An outrunner motor's 42 magnets need a ring round them that holds them and closes their magnetic circuit. It turns at up to 4,000 rpm on a drone, in rain.

The magnets form a circle 100.9 mm outside, are about 6 mm wide each and are bonded in. They reach from 6.5 to 25.5 mm above the motor's mounting face, and about 0.9 T leaves each of them. Above them the ring is pressed onto the rotor's aluminium top, by a spigot 101.09 mm in diameter and 3.3 mm long, against a shoulder at 29 mm. That top is 104 mm across, and the ring should end flush with it. Below, a still flange ends at 4.5 mm and must not be touched. 10 N m passes through the joint. Four per aircraft, 240 a year.

The circuit decides the material: it has to be magnetic, and mild steel carries flux well at low cost. The ring is turned from tube, which wastes little, with bore and outside cut in one chucking so that it runs true.

The bore is 101 mm, which leaves a thin film of adhesive behind the magnets and a 0.09 mm press on the spigot. Aluminium shrinks more than steel, so 30 °C of cooling takes about 0.035 mm off that press; the ring therefore goes on with retaining compound, which helps to carry the 10 N m. The outside is 104 mm, flush with the top, so the wall is 1.5 mm. Half a magnet's flux goes each way round: 0.9 T × 3 mm / 1.5 mm = 1.8 T. That is close to saturation, and I accept it, because this mass spins at the end of an arm.

The ring runs from 5.5 to 29 mm. It covers the magnets fully and clears the flange by 1 mm. A small chamfer inside the upper end leads the spigot in. Paint keeps off rust, with the fits masked.

CAD program (build123d, mm):

```python
"""Rotor ring."""

from functools import cache
from math import acos, sin, tan
from build123d import *

MOTOR_D, RING_BORE, RING_FROM, RING_TO = 104, 101, 5.5, 29


def outline(*corners):
    """A face through corners (x, y), each rounded by its third number if it has one."""
    runs = []
    for before, corner, after in zip(corners[-1:] + corners[:-1], corners, corners[1:] + corners[:1]):
        here = Vector(corner[:2])
        if len(corner) == 2:
            runs.append([here])
            continue
        a, b = (Vector(before[:2]) - here).normalized(), (Vector(after[:2]) - here).normalized()
        half, r = acos(a.dot(b)) / 2, corner[2]
        runs.append([here + a * (r / tan(half)), here + (a + b).normalized() * (r / sin(half) - r), here + b * (r / tan(half))])
    edges = []
    for run, following in zip(runs, runs[1:] + runs[:1]):
        if len(run) == 3:
            edges.append(Edge.make_three_point_arc(*run))
        edges.append(Edge.make_line(run[-1], following[0]))
    face = Face(Wire(edges))
    return face if face.normal_at().Z > 0 else -face


def turned(*corners):
    """A solid of revolution about z, from corners (radius, z)."""
    with BuildPart() as body:
        revolve(Plane.XZ * outline(*corners), Axis.Z)
    return body.part


def ring_profile():
    inner, outer = RING_BORE / 2, MOTOR_D / 2
    return [(inner, RING_FROM), (outer - 0.4, RING_FROM), (outer, RING_FROM + 0.4), (outer, RING_TO), (inner + 0.3, RING_TO), (inner, RING_TO - 0.3)]


@cache
def make_rotor_ring():
    return turned(*ring_profile())


result = make_rotor_ring()
```
